Forty wheel holders a year go under the wings of an indoor snake robot, each for one free wheel of 32 mm diameter and 12 mm width, with a hub 13.4 mm long on a 3.95 mm axle. The wing's flat underside is 38 mm above the floor and has two M3 threads 14 mm apart along the direction of travel, centred over the axle. When the robot is lifted by its far end, one wheel carries 69 N and may skid sideways with 62 N at the floor.

The wheel has to stay square to the wing under a sideways skid. A U of 2 mm DC01 sheet does that with two bends, and zinc plating protects it.

The ears are 14 mm apart, which leaves the hub 0.6 mm of play. The axle hole sits 22 mm below the wing. If one ear takes the whole 62 N, it bends at the top by 62 x 20 = 1,240 N mm; over 24 mm of width that is 1,240 / 16 = 78 MPa, well below yield. Lower down the bending is less, so each ear tapers to a 5 mm radius round the axle and stays 11 mm off the floor.

Both 4 mm axle holes are drilled and reamed in line after bending, because holes cut in the flat would not line up well enough for a close axle. The screws go in from below, and their heads clear the tyre by about 2 mm.

The model, in build123d:

```python
"""Wheel fork."""

import math
from build123d import *

CLEARANCE = {3: 3.4, 4: 4.5}  # ISO 273 holes by thread
WING_Z = 38
WHEEL_D = 32
FORK_L, FORK_GAP, EAR_R, EAR_STRAIGHT, FORK_HOLES = 24, 14, 5, 10, 14
SHEET, BEND_R = 2, 2
FORK_W = FORK_GAP + 2 * SHEET
FORK_DROP = WING_Z - WHEEL_D / 2
AXLE_D = 4


def ear_outline():
    """A fork's ear as (x, z) under the top of its web: it tapers to a round end about the axle."""
    reach = math.hypot(FORK_L / 2, FORK_DROP - EAR_STRAIGHT)
    turn = math.atan2(FORK_DROP - EAR_STRAIGHT, FORK_L / 2) - math.acos(EAR_R / reach)
    return [(FORK_L / 2, -EAR_STRAIGHT), (EAR_R * math.cos(turn), -FORK_DROP + EAR_R * math.sin(turn))]


shoulder, touch = ear_outline()
with BuildPart() as fork:
    with BuildSketch(Plane.YZ):
        with Locations((0, -WING_Z)):
            RectangleRounded(FORK_W, 2 * WING_Z, BEND_R + SHEET)
            RectangleRounded(FORK_GAP, 2 * (WING_Z - SHEET), BEND_R, mode=Mode.SUBTRACT)
    extrude(amount=FORK_L / 2, both=True)
    with BuildSketch(Plane.XZ):
        with BuildLine():
            Polyline(touch, shoulder, (FORK_L / 2, 0), (-FORK_L / 2, 0), (-shoulder[0], shoulder[1]), (-touch[0], touch[1]))
            ThreePointArc((-touch[0], touch[1]), (0, -FORK_DROP - EAR_R), touch)
        make_face()
        with Locations((0, -FORK_DROP)):
            Circle(AXLE_D / 2, mode=Mode.SUBTRACT)
    extrude(amount=FORK_W, both=True, mode=Mode.INTERSECT)
    with GridLocations(FORK_HOLES, 0, 2, 1):
        Hole(CLEARANCE[3] / 2)

result = fork.part
```
